Bevel gears in a robot's wrist run well only at the right depth of mesh. One of them sits in a bearing cartridge that is screwed to a cast body, and this part sets how far in it goes.

- Centre line: the cartridge's axis.
- Body: 120 mm bore with a 1 mm lead-in at its edge; flat face around it.
- Cartridge: flange 162 mm across, with a 120 spigot.
- Six M8 screws on a 144 circle, tightened fully.
- The gears are 1 to 1 at 90°, with 20° teeth. The fitter must be able to correct the depth by 0.2 mm either way from a middle value.
- 150 sets a year; the fitter picks one piece per robot.

The fitter needs a choice of exact thicknesses, so thickness must come from the material and not from machining. Cold-rolled DC01 shim steel is sold to close gauges, and one laser program cuts them all: 0.5 mm as the middle value, from 0.3 to 0.7 to choose from.

On a 45° bevel, moving one gear by 0.1 mm changes the play by 2 x 0.1 x tan 20° x sin 45° = 0.05 mm, so 0.2 either way corrects about 0.1 mm of play.

It is a closed ring over the whole flange, 162 outside, so the cartridge cannot tilt as its screws pull down. The inside is 122, which clears the spigot and the body's lead-in and leaves no edge to be pinched. The screws pass through 9 mm holes, with 6.5 mm of steel inside them and 4.5 outside. They also keep the ring centred.

The part in FreeCAD (millimetres):

```python
"""Cartridge shim."""

import math
import FreeCAD as App
import Part
from FreeCAD import Vector


def polar(radius, angle):
    return radius * math.cos(math.radians(angle)), radius * math.sin(math.radians(angle))


def ring_of(pcd, count, first=0.5):
    """Even spots on a pitch circle, the first so many pitches from +x."""
    return tuple(polar(pcd / 2, 360 * (k + first) / count) for k in range(count))


LEAD_IN = 1
CLEARANCE = {4: 4.5, 5: 5.5, 6: 6.6, 8: 9, 10: 11, 12: 13.5, 14: 15.5, 16: 17.5}
SHIM = 0.5
WRIST_BORE = 120
INPUT_BOLTS_SPOTS = ring_of(144, 6)
INPUT_BOLTS_D = 8
INPUT_CARTRIDGE_OUTSIDE = 162

shim = Part.makeCylinder(INPUT_CARTRIDGE_OUTSIDE / 2, SHIM)
holes = [Part.makeCylinder(WRIST_BORE / 2 + LEAD_IN, SHIM + 2, Vector(0, 0, -1))]
for x, y in INPUT_BOLTS_SPOTS:
    holes.append(Part.makeCylinder(CLEARANCE[INPUT_BOLTS_D] / 2, SHIM + 2, Vector(x, y, -1)))
shim = shim.cut(holes)

result = shim
Part.show(result)
```
